- Inside a robot's base, cable loops roll round the turning axis. This part holds them on their circle, away from a rough casting and a stop pin.
- Datum: the axis, and the floor on which the loops roll. Angles from the front.
- Cables reach out to 134 mm radius. The stop pin, at the back, begins at 139 mm.
- A turning deck closes the room at 168 mm height. With it turn two cable clamps that hang down to 145.5 mm and reach out to 134 + 1.5 = 135.5 mm radius, and a stop lug that hangs down to 149 mm and begins at 141 mm radius.
- Floor: slots at ±60°, 3 mm wide about 137.5 mm radius, 15 mm long, 3 mm deep.
- At the back, a shelf of 137 mm outer radius lies at 135 to 143 mm. It has four radial M4 threads at 139 mm height, at ±148° and ±166°.
- To be cleared at the back: a post 80 mm wide and 118.5 mm high, and two cable clamps at ±145°, 22 mm wide and 24 mm high.
- Greased; no access once built. 600 a year.

Only 5 mm lie between cables and stop pin, so the wall has to be thin. Stainless sheet of 1 mm, rolled to 137 mm inner radius, leaves 3 mm to the cables, 1.5 mm to the deck's clamps, 1 mm to the pin and 3 mm to the stop lug. It needs no paint, which the cables would rub off.

The blank is laser-cut flat with its window, tabs and holes, then rolled. Its seam stays open by about 5 mm at the back, where screws into the shelf hold both ends, so no weld bead can touch a cable.

The window spans 41° to each side of the back. That clears the clamps by about 3 mm and lets the cables in. Its top edge, at 121 mm, passes 2.5 mm over the post. Above it a band runs right round but for the seam, up to 165 mm, 3 mm under the deck. Two 12 mm tabs drop into the floor's slots and hold the lower edge.

CAD program (build123d, mm):

```python
"""Loop guide. A smooth, greased wall that holds the J1 loops on their circle, away from the raw drum and from the stop.
Z is J1, the turning axis, and +X the front; z = 0 lies 14 mm below the floor on which the loops roll."""

from build123d import *

PX = Vector(1, 0, 0)
PY = Vector(0, 1, 0)
CLEARANCE = {3: 3.4, 4: 4.5, 5: 5.5, 6: 6.6, 8: 9, 10: 11, 12: 13.5, 16: 18}
DRUM_HEIGHT = 149
BASE_FLOOR = 11
SLIDE_THICK = 3
LOOP_GUIDE, GUIDE_SHEET, GUIDE_TOP, GUIDE_WINDOW = 137, 1, 179, (41, 135)  # the wall round the loops: inner radius; its window's half angle and top
GUIDE_TABS, GUIDE_SCREW_ANGLES = (60, 5), (148, 166)  # place and width of its tabs, and places of its screws, in degrees
SHELF_THICK = 8


def face(origin, out):
    """The plane at origin that looks along out."""
    return Plane(Vector(origin), x_dir=PY if abs(Vector(out).X) > 0.9 else PX, z_dir=out)


def polar(radius, angle, z):
    return Vector(radius, 0, z).rotate(Axis.Z, angle)


LOOP_FLOOR = BASE_FLOOR + SLIDE_THICK
GUIDE_SCREWS = [(polar(LOOP_GUIDE, side * a, DRUM_HEIGHT + SHELF_THICK / 2), polar(1, side * a, 0)) for side in (1, -1) for a in GUIDE_SCREW_ANGLES]  # place and way out


def rod(origin, out, d, length):
    return Solid.make_cylinder(d / 2, length, face(origin, out))


def sector(inner, outer, angles, z):
    """The part of a ring about Z between two angles and two heights."""
    outline = Face(Wire.make_polygon([polar(r, angles[0], h) for r, h in ((inner, z[0]), (outer, z[0]), (outer, z[1]), (inner, z[1]))]))
    return Solid.revolve(outline, angles[1] - angles[0], Axis.Z)


def guide_fields():
    """The loop guide's wall, the band over its window, and its tabs: angles and heights."""
    (window, sill), (angle, width) = GUIDE_WINDOW, GUIDE_TABS
    tabs = [((side * angle - width / 2, side * angle + width / 2), (BASE_FLOOR + 0.5, LOOP_FLOOR)) for side in (1, -1)]
    return [((window - 180, 180 - window), (LOOP_FLOOR, sill)), ((-179, 179), (sill, GUIDE_TOP)), *tabs]


with BuildPart() as guide:
    add([sector(LOOP_GUIDE, LOOP_GUIDE + GUIDE_SHEET, *field) for field in guide_fields()])
    add([rod(p - out, out, CLEARANCE[4], 3 * GUIDE_SHEET) for p, out in GUIDE_SCREWS], mode=Mode.SUBTRACT)

result = guide.part
```
